When the sprung shutter of a plate reader closes over its drawer window, the joint must be dark. The window, 182 mm wide and 113 mm high, is cut in a flat collar that extends 6 mm beyond it on one side, 11.5 mm on the other and 7.5 mm above; below, two 9 mm holes for the shutter's rods are centred 9.5 mm under the window's edge, and a drawer 179 mm wide passes through the middle. The closed shutter stops 4 mm from the collar, held by 38 N, and must stay there while a user pulls on it with 24 N, so the seal may push back with 14 N at most; yearly need is 600.

What limits this seal is its own push: 38 N holds the shutter, 24 N may pull on it, and 14 N is left. Soft foam pushes back with about 2 kPa when squeezed by a quarter. The frame's area is 192 x 123 - 182 x 113 = 3050 mm², which gives 6 N.

It is 5.5 mm thick and is pressed to 4 mm as the shutter reaches its stops, so it can follow a shutter that is slightly out of flat.

The border is 5 mm wide. That is all the room below the window, where the rod holes begin 5 mm from its edge, and it fits the 6 mm side as well. The inner edge follows the window, which leaves the drawer 1.5 mm on each side.

The frame is die-cut in one piece, so no corner has a joint to leak light, and glued to the collar.

The part in FreeCAD (millimetres):

```python
"""Shutter seal."""

import FreeCAD as App
import Part
from FreeCAD import Vector

SEAL_WIDTH = 5
WINDOW_SIZE = (182, 113)
COLLAR_SEAL = 5.5


def rounded_box(length, width, thick, radius):
    """Box centred on the Z axis, with its upright edges rounded."""
    box = Part.makeBox(length, width, thick, Vector(-length / 2, -width / 2, 0))
    upright = [e for e in box.Edges if abs(e.CenterOfMass.z - thick / 2) < 1e-6]
    return box.makeFillet(radius, upright)


def soft_sheet(length, width, thick, border=0):
    """Die-cut foam: a pad, or a frame with that border."""
    sheet = rounded_box(length, width, thick, 1)
    if border:
        sheet = sheet.cut(rounded_box(length - 2 * border, width - 2 * border, thick, 1))
    return sheet


result = soft_sheet(*[size + 2 * SEAL_WIDTH for size in WINDOW_SIZE], COLLAR_SEAL, SEAL_WIDTH)
Part.show(result)
```
